Protects the threaded rod end of an air cylinder from knocks and dust until it is installed. The datum is the rod's tip.
- The thread is M10 x 1.25, with a 0.9 mm chamfer at the tip.
- A thin nut stays on the thread during shipping. Its near face is 16 mm from the tip, and the cap must not press on it.
- Pushed on by hand without turning, it holds through transport and pulls off by hand.
- It must grip threads anywhere within normal tolerance.
- No pressure, no load beyond handling.
- 40,000 a year, thrown away after use.

A round bore tight enough to grip would depend closely on the thread's exact diameter. Here the bore is slightly loose, 10.05 mm at the tip, and three flats stand inside it. At the closed end they lie 4.75 mm from the axis, so they press on the crests. The wall is only about 0.8 mm thick, so it springs out of round and takes up the thread's tolerance.

LDPE bends this far without cracking and does not mark the steel. The cap covers 15.5 mm of thread and stops 0.5 mm short of the nut. Its closed end is 1 mm thick with a 2 mm outer radius, and a cone inside matches the rod's chamfer.

It is injection moulded, parted at the mouth and gated in the middle of the closed end. The bore and its flats widen toward the mouth, so the core pulls straight out.

CAD program (build123d, mm):

```python
"""Thread cap. z = 0 lies on the rod's tip. Three flats in its bore ride on the thread's crests and spring the thin wall out of round."""

from build123d import *

thread_d = 10
thread_lead = 0.9
cap_d, cap_l, cap_r = 12, 16.5, 2
cap_t, cap_bore, cap_taper = 1, thread_d + 0.05, 0.3
cap_flats, cap_grip, cap_draft = 3, thread_d - 0.5, 0.55
UNDER = (Align.CENTER, Align.CENTER, Align.MAX)


def turned(*corners):
    """A section of (diameter, z) corners, revolved about z."""
    with BuildPart() as body:
        with BuildSketch(Plane.XZ):
            Polygon(*[(d / 2, z) for d, z in corners], align=None)
        revolve(axis=Axis.Z)
    return body.part


def end_rim(body, end):
    """The outer edge of the top (-1) or bottom (0) face."""
    return body.faces().sort_by(Axis.Z)[end].outer_wire().edges()


with BuildPart() as room:
    add(turned((0, 0), (cap_bore - 2 * thread_lead, 0), (cap_bore, -thread_lead), (cap_bore + cap_taper, cap_t - cap_l), (0, cap_t - cap_l)))
    with BuildSketch():
        RegularPolygon(cap_grip / 2, cap_flats, major_radius=False)
    extrude(amount=cap_t - cap_l, taper=-cap_draft, mode=Mode.INTERSECT)
with BuildPart() as cap:
    with Locations((0, 0, cap_t)):
        Cone(cap_d / 2, (cap_d - cap_taper) / 2, cap_l, align=UNDER)
    fillet(end_rim(cap, -1), cap_r)
    add(room.part, mode=Mode.SUBTRACT)

result = cap.part
```
